Two small linear actuators raise the cleaning tools of a robot. Each pulls on a lug fixed to the tool below it; one lug design must serve both.

Dimensions are from the centre of the actuator's 6 mm pin.

- The actuator's fork is 16 mm in diameter with a slot 3.4 mm wide. The slot runs from 8 mm below the pin to 20 mm above it.
- The tool's flat top lies 24 mm below the pin. It offers two M5 fixings, 17 and 31 mm to one side, in the plane through the pin's axis. One tool has threaded holes; the other has studs with nuts 8 mm across flats.
- The pull is 300 N in use and 400 N at stall.
- The fork tilts slightly about the pin as the tool swings.
- Splashes from the floor. 4,000 a year.

The fixings lie to one side of the pin, so an L-shaped bracket is the direct answer: 3 mm mild steel, laser-cut, bent once, tumbled and zinc-plated.

Three millimetres fit the 3.4 mm slot. The upright is 20 mm wide, ends 8 mm above the pin and has its corners cut, so the fork can tilt. The pin hole is drilled to 6.2 mm. The foot runs 38.5 mm out from the pin's centre and has two 5.5 mm holes that take screws or studs.

The foot bends most at the edge of the first nut, 13 mm from the line of pull. At stall that is 400 x 13 / (20 x 3² / 6) = 173 MPa, against a yield of 235. The reserve is modest but covers the worst pull, and thicker sheet would not enter the fork.

The model, in build123d:

```python
"""Lift lug. The origin is the actuator's pin."""

import math
from build123d import *

T3 = 3
LUG_H = 24
DOWN = (0, 0, -1)
LEFT = (1, 0, 0)
LUG_HOLES = (17, 31)


def rod(diameter, start, end, end_diameter=None):
    """A cylinder, or a cone, between two points."""
    way = Vector(end) - Vector(start)
    plane = Plane(start, z_dir=way)
    return Solid.make_cylinder(diameter / 2, way.length, plane) if end_diameter is None else Solid.make_cone(diameter / 2, end_diameter / 2, way.length, plane)


def flange(start, end, out, up, length, t):
    """A right-angle bend and its leg, on a sheet's edge. start, end: that edge on the inner face; the leg's tip lies a length up from it."""
    start, along, out, up = Vector(start), Vector(end) - Vector(start), Vector(out), Vector(up)
    at = lambda a, b: start + out * a + up * b
    mid = math.sqrt(0.5)
    leg = [at(2 * t, t), at(2 * t, length), at(t, length), at(t, t)] if length > t else [at(2 * t, t), at(t, t)]
    edges = [Edge.make_line(at(0, 0), at(0, -t)), Edge.make_three_point_arc(at(0, -t), at(2 * t * mid, t - 2 * t * mid), at(2 * t, t)),
             *(Edge.make_line(a, b) for a, b in zip(leg, leg[1:])), Edge.make_three_point_arc(at(t, t), at(t * mid, t - t * mid), at(0, 0))]
    return Solid.extrude(Face(Wire(edges)), along)


def outline(points, radius=0, both=False):
    """A flat outline with rounded corners; with both, the points are one half of it."""
    points = [*points, *((-x, y) for x, y in points[::-1] if x)] if both else points
    turning = sum(a[0] * b[1] - a[1] * b[0] for a, b in zip(points, [*points[1:], points[0]]))
    face = Face(Wire.make_polygon(points if turning > 0 else points[::-1]))
    return face.fillet_2d(radius, face.vertices()) if radius else face


PIN_D = 6

root = 2 * T3 - LUG_H
with BuildPart() as lug:
    with BuildSketch(Plane.YZ.offset(-T3 / 2)):
        add(outline([(10, root), (10, 4), (6, 8)], both=True))
        Circle(PIN_D / 2 + 0.1, mode=Mode.SUBTRACT)
    extrude(amount=T3)
    add(flange((T3 / 2, -10, root), (T3 / 2, 10, root), DOWN, LEFT, 37, T3))
    add([rod(5.5, (x, 0, -LUG_H), (x, 0, root)) for x in LUG_HOLES], mode=Mode.SUBTRACT)

result = lug.part
```
